A slim depth camera, 72 mm wide, 12 high and 11 deep, looks straight ahead from under an indoor robot's bottom deck. Its back carries two M3 threads 45 mm apart, which must sit 37.5 mm below the deck; the deck has two M4 threads 40 mm apart, 14 mm behind the camera's back. A laser scan sweeps 49 mm below the deck and must stay clear, as must the camera's 87 x 58 degree view. The cover below has an opening 76 mm wide that ends 7 mm behind the camera's back. The camera weighs 20 g, and 1,500 robots a year have one each.

Nothing may stand in front of the lens or hang into the scan, so the bracket is a plain angle behind the camera. Its foot runs 22 mm rearward under the deck, and its leg drops 43.5 mm to end level with the camera's lower edge, 5.5 mm above the scan.

With only 20 g to hold, 2 mm 5052 aluminium is ample. It is laser cut and bent once, at an inside radius of 2 mm, and needs no tool of its own.

The 60 mm width takes both pairs of holes and stays within the camera's 72 mm. The M3 holes in the leg are 3.4 mm and the M4 holes in the foot 4.5 mm, which leaves a little play to square the camera up. Behind the leg, the low M3 heads stay inside the cover's opening.

CAD program (CadQuery, mm):

```python
"""Camera bracket."""

import cadquery as cq

CLEAR = {2: 2.4, 3: 3.4, 4: 4.5, 5: 5.5, 6: 6.6, 10: 10.5, 18: 18.5}
MID = 586
LEVEL = 351
DECK = 5
DECKS = [MID - LEVEL, MID, MID + LEVEL]
SHEET = 2
CAMERA, CAMERA_AT, CAMERA_HOLES = (72, 12, 11), cq.Vector(58, -217.5, 195), 45  # it looks straight ahead, just above the laser scan
CAMERA_BRACKET, CAMERA_FOOT, CAMERA_DROP = (60, 22), [(-20, 14), (20, 14)], DECKS[0] - DECK / 2 - CAMERA_AT.z
SIDES = (1, -1)

CAMERA_SCREWS = [(s * CAMERA_HOLES / 2, -CAMERA_DROP) for s in SIDES]
BOTTOM = -CAMERA_DROP - CAMERA[1] / 2

bracket = (
    cq.Workplane("YZ")
    .polyline([
        (0, BOTTOM),
        (SHEET, BOTTOM),
        (SHEET, -SHEET),
        (CAMERA_BRACKET[1], -SHEET),
        (CAMERA_BRACKET[1], 0),
        (0, 0),
    ])
    .close()
    .extrude(CAMERA_BRACKET[0] / 2, both=True)
)

# the bend: inside radius, then outside radius
bracket = bracket.edges(cq.selectors.NearestToPointSelector((0, SHEET, -SHEET))).fillet(SHEET)
bracket = bracket.edges(cq.selectors.NearestToPointSelector((0, 0, 0))).fillet(2 * SHEET)

bracket = (
    bracket
    .copyWorkplane(cq.Workplane("XZ"))
    .pushPoints(CAMERA_SCREWS)
    .hole(CLEAR[3])
    .copyWorkplane(cq.Workplane("XY"))
    .pushPoints(CAMERA_FOOT)
    .hole(CLEAR[4])
)

result = bracket
```
